This carrier holds the ceramic socket of a 10 W halogen lamp in a spectrophotometer. From the centre of the socket's seat: the socket is 17 mm across and takes two M2.5 screws from above, 6 mm either side. Its two leads leave downward through the centre, in a silicone bush 6 mm across. A slotted upright of 1.5 mm sheet stands with its near face 18 mm to one side, and two M3 x 5 screws come through it, 7 mm either side of centre and 12.5 mm below the seat. The base lies 29 mm below, and the carrier must be free to drop 2 mm when the lamp is set. The lamp heats it, and loose nuts could not be held once it is in place. Build rate: 3,000 a year.

Since nuts can't be held, the threads go into the sheet itself, and that sets its thickness. In 3 mm DC01 steel an M3 thread has six turns and an M2.5 nearly seven. Thinner sheet would give fewer turns. Steel also takes the lamp's heat.

The shape is one fold: a top 28 x 28 mm for the socket, and a leg that hangs 18.5 mm below the seat. The fold has a 3 mm inside radius, and the M3 threads lie clear below it with 4.5 mm of steel beneath them. The leg ends 10.5 mm above the base, so it can drop 2 mm. The central hole is 5.7 mm, which grips the 6 mm silicone bush and keeps the leads off the cut edge. The blank is laser cut, folded, tapped, tumbled and zinc plated.

The model, in build123d:

```python
"""Lamp bracket."""

from build123d import *

def facing(point, way, x=None):
    return Plane(origin=point, x_dir=x, z_dir=way).location


BEAM_Z = 70
FILAMENT = 14.5
SOCKET_H = 10
SOCKET_SCREWS = [(0, -6), (0, 6)]
LAMP_POST_X = 18
LAMP_W = 28
BRACKET_T = 3
SOCKET_Z = BEAM_Z - FILAMENT - SOCKET_H
LAMP_CLAMP_Y = (-7, 7)
LAMP_CLAMP_Z = 33


def strip(plane, points, t, width, r=None):
    """Sheet bent along the points, which lie on its right-hand face; r is the inside radius."""
    with BuildPart() as part:
        with BuildSketch(plane):
            with BuildLine():
                left = [(b[0] - a[0]) * (c[1] - b[1]) > (b[1] - a[1]) * (c[0] - b[0]) for a, b, c in zip(points, points[1:], points[2:])]
                FilletPolyline(*points, radius=[(r or t) + t * turn for turn in left])
                offset(amount=t, side=Side.LEFT)
            make_face()
        extrude(amount=width / 2, both=True)
    return part.part


with BuildPart() as bracket:
    add(strip(Plane.XZ, [(LAMP_POST_X, LAMP_CLAMP_Z - 6 - SOCKET_Z), (LAMP_POST_X, 0), (-10, 0)], BRACKET_T, LAMP_W))
    Hole(2.85)
    with Locations(*SOCKET_SCREWS):
        Hole(1.25)
    with Locations(*[facing((LAMP_POST_X, y, LAMP_CLAMP_Z - SOCKET_Z), (1, 0, 0)) for y in LAMP_CLAMP_Y]):
        Hole(1.5, BRACKET_T)

result = bracket.part
```
